The joints of a robot hand's fingers and thumb turn on hardened 2.5 mm m6 pins. Each joint needs two plain bearings, one at each side.

- Seat: 3.5 mm H7 bore in aluminium or stainless steel, mostly with a 0.3 mm lead-in. The thinnest wall that holds one is 1.9 mm.
- The face beside the seat lies 0.4 mm from the neighbouring link, which must not rub on it. That link's end is round, 6.4 mm across or more.
- Worst radial load: about 195 N on one bearing, at a knuckle whose drive is at its peak while 0.5 kg pulls sideways on the straight finger's tip.
- Motion: slow swings of up to 90 degrees, greased at assembly, in dry rooms.
- The pin must turn freely after fitting, without reaming.
- 3,000 a year.

The 0.4 mm gap needs a bearing face of its own, so this is a flanged bush. The flange is 0.3 mm thick and leaves 0.1 mm of side play. At 4.5 mm across it stays within the neighbour's round end.

The body is 1.8 mm long, so it ends just inside the thinnest wall, and one size fits every joint. With the flange, the pin bears on 2.1 mm: 195 / (2.5 x 2.1) = 37 MPa, which phosphor bronze takes at slow, greased swings.

It is turned from bar in one holding. The outside is 3.52 mm, for a light press. Pressing closes the bore a little, so I turn it to 2.56 mm, which leaves 0.035 to 0.06 mm of play on the pin. A 0.15 mm bevel on the plain end starts it in the seat.

The part in CadQuery (millimetres):

```python
"""Hinge bush."""

import cadquery as cq

BUSH_PRESS, BUSH_PLAY = 0.02, 0.06  # the flanged bushes are bored this much over size; pressed in, they run on their m6 pins with 0.035 to 0.06 of play
HINGE_PIN = 2.5
BORE, D, LENGTH, FLANGE, FLANGE_T = HINGE_PIN, 3.5, 1.8, 4.5, 0.3  # its end lies open round the pin in a cheek

edge = 0.15

bore, r = (BORE + BUSH_PLAY) / 2, (D + BUSH_PRESS) / 2
result = (
    cq.Workplane("XZ")
    .polyline([
        (bore, -FLANGE_T),
        (FLANGE / 2, -FLANGE_T),
        (FLANGE / 2, 0),
        (r, 0),
        (r, LENGTH - edge),
        (r - edge, LENGTH),
        (bore, LENGTH),
    ])
    .close()
    .revolve(360, (0, 0, 0), (0, 1, 0))
)
```
